When one pole of our two-pole DC breaker trips, the other must follow. This pin joins their trip levers. The levers are 2 mm thick, stand 15.8 mm apart face to face, and each has a 1.98 mm hole. The pin must not stand out beyond their far faces, as other parts move there.

Between the levers it passes through two housing walls, in curved slots 3.6 mm wide, and must swing in them without touching. It passes on about 1 N, plus the knock of a trip. The poles differ by up to 500 V, and the air inside reaches 80 °C. It has to stay in place without any further part once the two poles are closed over it. 20,000 a year.

A steel pin would be the obvious choice, but it would lay metal from one pole to the other at 500 V. Glass-filled, flame-retardant nylon insulates and is stiff enough for 1 N and the knocks.

The ends are 2 mm in diameter, a light push fit in the 1.98 mm holes, with a small lead-in. The middle is 2.8 mm thick. That stiffens the long free part, leaves 0.4 mm on each side in the 3.6 mm slots, and makes a shoulder at each end. The shoulders fill the 15.8 mm between the levers, so the pin can't wander and needs no clip. Overall it is 19.8 mm long, flush with the levers' far faces.

It is moulded with the parting line along its axis, so both stepped ends come out of a plain two-part tool.

The model, in FreeCAD:

```python
"""Trip pin. It couples the two poles; its shoulders keep it between their trip levers."""

import FreeCAD as App
import Part
from FreeCAD import Vector

MODULE = 17.8
PIVOT_D = 2
LAYER_T = 2
TRIP_PIN_D = 2.8


def lathe(profile):
    points = [Vector(r, 0, z) for r, z in profile]
    section = Part.Face(Part.makePolygon(points + points[:1]))
    return section.revolve(Vector(0, 0, 0), Vector(0, 0, 1), 360)


end = [(0, 0), (0.8, 0.05), (PIVOT_D / 2, 0.3), (PIVOT_D / 2, LAYER_T), (TRIP_PIN_D / 2, LAYER_T + 0.05)]
pin = lathe(end + [(r, MODULE + LAYER_T - z) for r, z in end[::-1]])

result = pin
Part.show(result)
```
